This part holds two drone motors, one above and one below, at the end of a 60 mm aluminium tube, which is drawn to within 0.15 mm of that diameter. Take the origin where the rotor axis crosses the tube's axis; the tube ends 50 mm further out. An upright M6 bolt crosses the tube at the origin.

The motor feet are 100 mm across and sit 50 mm above and below the origin. Each takes four M6 screws on an 82 mm circle, in line with and square to the tube. Cooling air enters each foot through windows on the diagonals, between 28 and 55 mm from the axis. A 42 mm bearing cap stands on the middle of each face.

Together the motors lift 830 N. Each can twist with 36 N·m; normally the two cancel, but one may stop. Stay within a 110 mm cube centred on the origin. Build rate: 200 a year.

The tube must slide in, yet be held without play, so I use a slit ring: 60.2 mm bore, 3.9 mm wall, 100 mm long, drawn together by two M5 screws across a 2 mm slit. The M6 cross bolt stops it turning or sliding if the clamp loosens.

A closer bore of 60.03 mm would be too tight for some tubes: the largest measures 60.15 mm, 0.12 mm more. At 60.2 mm that one too slides in, with 0.05 mm to spare. Round the smallest tube, 59.85 mm, the slit then closes by about 1.1 of its 2 mm.

A 26 mm wide neck joins the ring to a table above and below. Two of each motor's screws enter the neck, which is tapped 11 mm deep. The other two stand out on the table, whose 7 mm thickness gives M6 seven turns. Four 22 mm holes through each table lie under the motor's windows and let the air in. A 19 mm wide pocket lightens the neck and stays narrow enough for the 42 mm bearing cap to stand across it.

It is milled from solid 6061-T6: the section from both ends, then each table, with the slit sawn last so the ring stays stiff while it is bored.

The model, in CadQuery:

```python
"""Motor mount. A slit clamp on the tube's end, with a table above and below for the motors."""

import cadquery as cq

LEAD_IN = 0.5
PITCH = {3: 0.5, 4: 0.7, 5: 0.8, 6: 1, 8: 1.25, 10: 1.5}  # ISO 261 coarse
CLEAR = {3: 3.4, 4: 4.5, 5: 5.5, 6: 6.6, 8: 9, 10: 10.2}
TUBE_D = 60
TUBE_PLAY = 0.2  # on the diameter; a drawn tube is within 0.15 of its size, and the slit takes up the play
CROSS_BOLT_SEAT = 33
CROSS_BOLT_BORE = 11
MOUNT_L, MOUNT_H, MOUNT_TABLE_T, MOUNT_RING_D, MOUNT_NECK = 100, 100, 7, 68, 26
MOUNT_LUG_Y, MOUNT_LUG_H, MOUNT_SLIT, MOUNT_PINCH = 49, 20, 2, (44, 43)
MOUNT_VENT_D, MOUNT_VENT_R = 22, 39  # under the windows in the motors' feet
MOTOR_PCD = 82
SEAT_FOOT_D = 100


def tapped(places, d, depth, spare=3):
    """Blind threads down from each place, with the core hole so many pitches deeper."""
    core = places.circle((d - PITCH[d]) / 2).extrude(-(depth + spare * PITCH[d]))
    return places.circle(d / 2).extrude(-depth).union(core)


def cross_bolt_hole(across):
    """Counterbored above the tube and tapped below it."""
    return (
        cq.Workplane("XY").circle(6 / 2).extrude(-across / 2)
        .union(cq.Workplane("XY").circle(CLEAR[6] / 2).extrude(across / 2))
        .union(
            cq.Workplane("XY").workplane(offset=CROSS_BOLT_SEAT)
            .circle(CROSS_BOLT_BORE / 2).extrude(across / 2 - CROSS_BOLT_SEAT)
        )
    )


table = MOUNT_H / 2 - MOUNT_TABLE_T
plate = cq.Workplane("XY").box(MOUNT_L, SEAT_FOOT_D, MOUNT_TABLE_T, centered=(True, True, False))
mount = (
    cq.Workplane("YZ").circle(MOUNT_RING_D / 2).extrude(MOUNT_L / 2, both=True)
    .union(cq.Workplane("XY").box(MOUNT_L, MOUNT_NECK, MOUNT_H))
    .union(plate.translate((0, 0, table)))
    .union(plate.translate((0, 0, -MOUNT_H / 2)))
    .union(cq.Workplane("XY").box(MOUNT_L, MOUNT_LUG_Y, MOUNT_LUG_H, centered=(True, False, True)))
    .union(cq.Workplane("XY").box(MOUNT_L, MOUNT_LUG_Y - 3, 5).translate((0, -(MOUNT_LUG_Y - 3) / 2, 0)))
    .edges("|X")
    .filter(lambda e: abs(e.Center().y) < MOUNT_RING_D / 2 and 1 < abs(e.Center().z) < table + 0.1)
    .fillet(6.5)
)

corners = (
    cq.Workplane("XY").workplane(offset=table)
    .rect(MOUNT_L + 2, SEAT_FOOT_D + 2).extrude(MOUNT_TABLE_T)
    .cut(plate.edges("|Z").fillet(SEAT_FOOT_D / 2 - MOUNT_NECK / 2 - 7).translate((0, 0, table)))
)
slot = (
    cq.Workplane("XY").workplane(offset=MOUNT_RING_D / 2 + 2)
    .slot2D(MOTOR_PCD - 14, MOUNT_NECK - 7).extrude(MOUNT_H / 2 - MOUNT_RING_D / 2 - 2)
)
top = cq.Workplane("XY").workplane(offset=MOUNT_H / 2)
vents = top.polarArray(MOUNT_VENT_R, 45, 360, 4).circle(MOUNT_VENT_D / 2).extrude(-(MOUNT_TABLE_T + 1))
for tool in (corners, slot, vents):
    mount = mount.cut(tool).cut(tool.mirror("XY"))

# The tube's bore with its lead-in
tube_r = (TUBE_D + TUBE_PLAY) / 2
tube_bore = (
    cq.Workplane("XZ")
    .polyline([
        (-MOUNT_L / 2, 0),
        (-MOUNT_L / 2, -tube_r - LEAD_IN),
        (-MOUNT_L / 2 + LEAD_IN, -tube_r),
        (MOUNT_L / 2, -tube_r),
        (MOUNT_L / 2, 0),
    ])
    .close()
    .revolve(360, (0, 0, 0), (1, 0, 0))
)
pinch = cq.Workplane("XY").pushPoints([(s * MOUNT_PINCH[0], MOUNT_PINCH[1]) for s in (1, -1)])
mount = (
    mount.cut(tube_bore)
    .cut(cq.Workplane("XY").box(MOUNT_L, MOUNT_LUG_Y, MOUNT_SLIT, centered=(True, False, True)))
    .cut(cross_bolt_hole(MOUNT_H))
    .cut(pinch.circle(CLEAR[5] / 2).extrude(MOUNT_LUG_H / 2))
    .cut(pinch.circle(5 / 2).extrude(-MOUNT_LUG_H / 2))
)

motor_screws = tapped(top.polarArray(MOTOR_PCD / 2, 0, 360, 4), 6, 11)
mount = mount.cut(motor_screws).cut(motor_screws.mirror("XY"))

result = mount
```
